Twelve short supports per machine (4,800 a year) hold up the inner edge of a 5 mm steel floor cover round a couch turntable.

- Height from the pit's floor plate to the underside of the cover: 192 mm.
- The cover's round opening has a radius of 668 mm. The turning disc inside it has a radius of 660 mm and must never touch a support.
- The support centres lie on a 690 mm radius. At the tightest ones, the pit's end wall stands 712 mm from the turning centre, while the support's centre is 686 mm out in the same direction.
- A hospital bed's wheel may stand right over one support: 2,000 N.
- The cover lifts off for service; the supports stay behind.

Space settles this part, not strength. On its 690 mm radius, a round bar of 40 mm reaches in to 670 mm: 10 mm from the disc and just behind the edge of the cover's opening. On the other side it clears the end wall by 712 − 706 = 6 mm.

Round bar also needs no turning to line it up, which helps with twelve of them on a circle.

Under a bed wheel the stress is 2,000 / 1,257 = 1.6 MPa. The broad end matters more: it gives the thin cover a proper seat and a long weld round the foot.

Mild steel bar is sawn to 192 mm and primed. All twelve must be equally long, or the cover rocks. The top is left plain, without a thread, so the cover lifts straight off.

The part in FreeCAD (millimetres):

```python
"""Surround post. These carry the inner edge of the floor surround; beside the disc the pit's wall does"""

import FreeCAD as App
import Part
from FreeCAD import Vector

PIT = 200
FLOOR_TOP = 3
SURROUND_T = 5
PIT_T = 6
PIT_POST = 20

PIT_WALL = PIT - PIT_T + FLOOR_TOP - SURROUND_T
outside = 2 * PIT_POST
length = PIT_WALL

result = Part.makeCylinder(outside / 2, length)
Part.show(result)
```
